The drone's arms fold down at a hinge. This part sits on the end of the fixed tube and carries the pivot. The datum is the tube's axis at the stop face, where the folding half meets it; x points outward.

- The tube is turned to 39.75 mm and enters from behind. It ends at x = -7.5, against the 1.5 mm flange of a plastic liner, 39 mm across, whose 32 mm body runs forward to the face. The tube has a level 4 mm cross hole at x = -30.
- The folding half has a knuckle 20 mm wide on an 8 mm shoulder screw, 40 mm long, at x = 9, 28 mm below the axis. It swings down 90°.
- An M6 latch screw pulls with 900 N along x, 33 mm above the axis.

Full thrust makes 218 N m that presses the faces together. Assume up to 7.8 kN of outward pull on the pivot. It works in rain and frost. 480 a year.

The pivot's pull and the thin eyes call for 7075. Milling from both ends and both sides reaches everything, and the eyes are reamed in one pass so that they line up.

The body is 46 mm round and 55 mm long, with a wall of 3.1 mm on the tube. A 6 mm web at the front backs the liner's flange and gives the faces their bearing.

Under the face the body widens to a 40 mm fork with two cheeks of 9.85 mm, which leaves the knuckle 0.15 mm on each side. Each eye has 3 mm of metal above and below its hole: 7,800 / (4 x 3 x 9.85) = 66 MPa.

On top an 18 mm wide, 7 mm thick lug takes the latch screw. At the rear the body is slit from below, and one M4 screw through the keel clamps the tube. Pins in the cross hole stop it turning.

The model, in build123d:

```python
"""Inner sleeve."""

import math
from build123d import *

CLEAR = {2: 2.4, 3: 3.4, 4: 4.5, 6: 6.6}  # clearance holes
LEAD_IN = 0.5
FIT = 0.05  # play of a tube in a machined clamp
TUBE_SKIM = 0.25  # turned off a drawn tube's diameter where it enters a closed bore
ROLL_PIN = 4  # ISO 8752; drawn as it sits, it is 0.4 larger when free
ARM_D = 40
SLEEVE_D, SLEEVE_BORE, SLEEVE_WEB, SLEEVE_BLEND = 46, 32, 6, 6.5
INNER_L = 55
KEEL_W, EAR_Z, EAR_R = 20, -29, 6
INNER_EAR = -46
SIDE_BLEND = 3.2
SLIT_W, SLIT_SAW, SLIT_Z, SLIT_L = 1.5, 50, -43, 13  # slitting saw, its height and how far it runs in
INNER_PIN = -30
PIVOT = (9, -28)
PIVOT_D = 8
FORK_W = 40
FORK_R = 7
FORK_BACK = 16
FORK_Z = PIVOT[1] - FORK_R
SIDE_PLAY = 0.15
ANCHOR = (13, 33)
LEVER_W = 18
DRAW_HOLE = 6.2
DRAW_LUG = 7
DRAW_LUG_TOP = ANCHOR[1] + 7
DRAW_LUG_R = 6
X = Vector(1, 0, 0)
Y = Vector(0, 1, 0)
UP = (Align.CENTER, Align.CENTER, Align.MIN)
BOTH = (1, -1)


def toward(at, way, x=None):
    """A place at a point, with z along a direction."""
    return Location(Plane(at, x_dir=x, z_dir=way))


def hole(at, way, d, depth):
    with Locations(toward(at, way)):
        Cylinder(d / 2, depth, align=UP, mode=Mode.SUBTRACT)


def lead_in(at, way, d, size=LEAD_IN):
    with Locations(toward(at, way)):
        Cone(d / 2 + size, d / 2, size, align=UP, mode=Mode.SUBTRACT)


def near(vertices, points):
    return [min(vertices, key=lambda v: math.dist((v.X, v.Y), p)) for p in points]


SLEEVE_SEAT = ARM_D - TUBE_SKIM + FIT


def sleeve_section(*ribs):
    """The round sleeve with ribs (width, height), blended into it."""
    r = SLEEVE_D / 2
    with BuildSketch(Plane.YZ) as section:
        Circle(r)
        for w, z in ribs:
            with Locations((0, z / 2)):
                Rectangle(w, abs(z))
        roots = [(k * w / 2, math.copysign(math.sqrt(r * r - w * w / 4), z)) for w, z in ribs for k in BOTH]
        fillet(near(section.vertices(), roots), SLEEVE_BLEND)
    return section.sketch


def side_cut(outline, blends):
    """What a cutter takes from the side: an outline, with (corner, radius) rounded."""
    with BuildSketch(Plane.XZ) as cut:
        Polygon(*outline, align=None)
        for k, radius in blends:
            fillet(near(cut.vertices(), [outline[k]]), radius)
    return cut.sketch


def clamp_end(end, way, ear, pins):
    """The tube's seat from that end, its slit, the clamp screw's hole and the pin holes."""
    length = abs(end)
    hole((end, 0, 0), X * way, SLEEVE_SEAT, length - SLEEVE_WEB)
    hole((end, 0, 0), X * way, SLEEVE_BORE, length)
    lead_in((end, 0, 0), X * way, SLEEVE_SEAT)
    lead_in((0, 0, 0), X * -way, SLEEVE_BORE)
    with BuildSketch(Plane.XZ) as slit:
        with Locations((end + way * (SLIT_L - 20), SLIT_Z)):
            SlotCenterToCenter(40, SLIT_SAW)
    extrude(slit.sketch, amount=SLIT_W / 2, both=True, mode=Mode.SUBTRACT)
    hole((ear, 0, EAR_Z), -Y, CLEAR[4], KEEL_W)
    hole((ear, 0, EAR_Z), Y, 4, KEEL_W)
    for x in pins:
        hole((x, -SLEEVE_D, 0), Y, ROLL_PIN, 2 * SLEEVE_D)


def inner_underside():
    """Leaves the clamp screw's ear on the keel."""
    r, a, b = SLEEVE_D / 2, INNER_EAR - EAR_R, INNER_EAR + EAR_R
    under = [(-70, -r), (a, -r), (a, FORK_Z), (b, FORK_Z), (b, -r), (-FORK_BACK, -r), (-FORK_BACK, -50), (-70, -50)]
    return side_cut(under, [(1, SIDE_BLEND), (2, EAR_R - 0.1), (3, EAR_R - 0.1), (4, SIDE_BLEND), (5, SIDE_BLEND)])


def inner_face():
    """The section at the stop face, with the fork's root and the draw screw's lug."""
    with BuildSketch() as section:
        add(Plane.YZ.to_local_coords(sleeve_section((FORK_W, FORK_Z), (LEVER_W, DRAW_LUG_TOP))))
        fillet(near(section.vertices(), [(k * LEVER_W / 2, DRAW_LUG_TOP) for k in BOTH]), DRAW_LUG_R)
    return Plane.YZ * section.sketch


r = SLEEVE_D / 2
with BuildPart() as sleeve:
    extrude(sleeve_section((KEEL_W, FORK_Z)), amount=-INNER_L)
    extrude(sleeve_section((FORK_W, FORK_Z)), amount=-FORK_BACK)
    extrude(inner_face(), amount=DRAW_LUG, dir=-X)
    extrude(inner_underside(), amount=r, both=True, mode=Mode.SUBTRACT)
    with BuildSketch(Plane.XZ.offset(KEEL_W / 2 + SIDE_PLAY), Plane.XZ.offset(-FORK_W / 2)):  # the fork
        with Locations(PIVOT):
            Circle(FORK_R)
            Rectangle(PIVOT[0], 2 * FORK_R, align=(Align.MAX, Align.CENTER))
    extrude(amount=(FORK_W - KEEL_W) / 2 - SIDE_PLAY)
    hole((PIVOT[0], -r, PIVOT[1]), Y, PIVOT_D, 2 * r)
    hole((0, 0, ANCHOR[1]), -X, DRAW_HOLE, DRAW_LUG)
    clamp_end(-INNER_L, 1, INNER_EAR, [INNER_PIN])

result = sleeve.part
```
